A fixed column carries the lift of a benchtop pipetting robot. With x from its centreline and heights above its foot, in mm, the front takes a 12 wide, 245 long profile rail (ten M3 screws at pitch 25, centred at 215.15), two bearing blocks with M4 threads at x ±8, heights 82.65 and 347.65, and a switch with M3 screws at x 11.95 and 30.95, height 332.65; the back takes M4 screws at x ±26.5, height 40.65, and x ±24, heights 121.65 and 335.65, and a footing block with M4 threads at x ±14, height 13. M4 screws rise through the floor at x ±27, 5 behind the front face, a belt loop 21 wide and 6 high passes through at 72.25, a hand may press with 20 N 128 in front while the carriage is 305 up, and the space is 79 wide and 359 high; 400 a year.

Stiffness against the forward pull decides this part. A 6061 aluminium plate, 72 x 10 mm, bends by 2560 x 305² / (2 x 69000 x 6000) = 0.29 mm at the raised carriage under the full 20 N. That is acceptable, since it lasts only while the hand presses. Ten millimetres also leaves 3 mm of metal on each side of the M4 threads in the foot.

The plate is milled all over. The rail sits in a groove 1 mm deep and 13 mm wide and is pushed against its left flank, so the rail's direction comes from the machining. Groove and foot are cut in one set-up to keep the lift square to the floor.

Screws into the bearing blocks come from behind and those into the footing block from the front, each in a counterbore that leaves 5.5 mm to clamp. A rounded window, 30 x 10 mm, lets the belt through. The finish is black anodising.

The model, in CadQuery:

```python
"""Spine. Here z counts from the bench, 16.35 below the column's foot, and the front face is at y = 232."""

import cadquery as cq

DIMPLE_X = 24
DIMPLE_Z = (138, 352)
FOOT_H, CHASSIS_T = 10, 6.35
FLOOR = FOOT_H + CHASSIS_T
SPINE_W = 72
SPINE_Y = (232, 242)
RAIL_SINK = 1
Z_STROKE = 180
RAIL_L = 245
RAIL_W = 12
RAIL_PITCH = 25
RAIL_HOLES = 10
Z_BELT_Z = 88.6
Z_MOTOR_Z = 73
Z_RUNNER = 141.5
Z_SENSOR_Z = 349
Z_CARRIAGE_L = 55
HOUSING_T = 10
BUFFER = 10
FLAG_T = 0.91
Z_ENDS = (Z_RUNNER - Z_CARRIAGE_L / 2, Z_RUNNER + Z_CARRIAGE_L / 2)
HOUSING_Z = (Z_ENDS[0] - BUFFER, Z_ENDS[1] + Z_STROKE + BUFFER)
BRACKET_W = 42
PITCH = {2: 0.4, 3: 0.5, 4: 0.7, 5: 0.8}
CLEAR = {2: 2.4, 3: 3.4, 4: 4.5}
GRIP = 5.5
BOTH = (-1, 1)

Z_RAIL = sum(HOUSING_Z) / 2
Z_SENSOR_X = (BRACKET_W + FLAG_T) / 2

# Front and bottom holes as (x, z) and (y, x), back holes as (z, x)
SPINE_HOLES = [(0, side * 27) for side in BOTH]
HEEL_TIES = [(side * 14, FLOOR + 13) for side in BOTH]
TOWER_HOLES = [(side * DIMPLE_X, z) for z in DIMPLE_Z for side in BOTH]
RAIL_ROW = [(0, Z_RAIL + (k - (RAIL_HOLES - 1) / 2) * RAIL_PITCH) for k in range(RAIL_HOLES)]
MOUNT_HOLES = [(side * 26.5, Z_MOTOR_Z - 16) for side in BOTH]
SENSOR_HOLES = [(Z_SENSOR_X + side * 9.5, Z_SENSOR_Z) for side in BOTH]
HOUSING_HOLES = [
    (z, side * 8)
    for z in (HOUSING_Z[0] - HOUSING_T / 2, HOUSING_Z[1] + HOUSING_T / 2)
    for side in BOTH
]

thick = SPINE_Y[1] - SPINE_Y[0]
height = HOUSING_Z[1] + HOUSING_T - FLOOR

front = cq.Workplane("XZ", origin=(0, SPINE_Y[0], 0))
back = cq.Workplane("ZX", origin=(0, SPINE_Y[1], 0))
bottom = cq.Workplane("YX", origin=(0, sum(SPINE_Y) / 2, FLOOR))


def panel(x, z, width, length, depth, radius):
    """A round-cornered block, sunk from the front face."""
    return (
        cq.Workplane("XZ", origin=(x, SPINE_Y[0], z))
        .rect(width, length)
        .extrude(-depth)
        .edges("|Y")
        .fillet(radius)
    )


belt_window = panel(0, Z_BELT_Z - 0.5, 30, 10, thick, 3.5)
groove = panel(0.5, Z_RAIL, RAIL_W + 1, RAIL_L + 8, RAIL_SINK, 3.5)  # the rail lies against its left flank

spine = (
    cq.Workplane("XY", origin=(0, sum(SPINE_Y) / 2, FLOOR))
    .box(SPINE_W, thick, height, centered=(True, True, False))
    .cut(belt_window)
    .cut(groove)
)

spine = spine.copyWorkplane(front).pushPoints(RAIL_ROW + SENSOR_HOLES).hole(3)
spine = spine.copyWorkplane(front).pushPoints(TOWER_HOLES + MOUNT_HOLES).hole(4)

# Clearance holes for ISO 4762 screws, which clamp the last of the depth
spine = spine.copyWorkplane(back).pushPoints(HOUSING_HOLES).cboreHole(CLEAR[4], 1.5 * 4 + 1.5, thick - GRIP)
spine = spine.copyWorkplane(front).pushPoints(HEEL_TIES).cboreHole(CLEAR[4], 1.5 * 4 + 1.5, thick - GRIP)

# Blind threads, with the tap drill three pitches deeper
spine = spine.copyWorkplane(bottom).pushPoints(SPINE_HOLES).cboreHole(4 - PITCH[4], 4, 11, 11 + 3 * PITCH[4])

result = spine
```
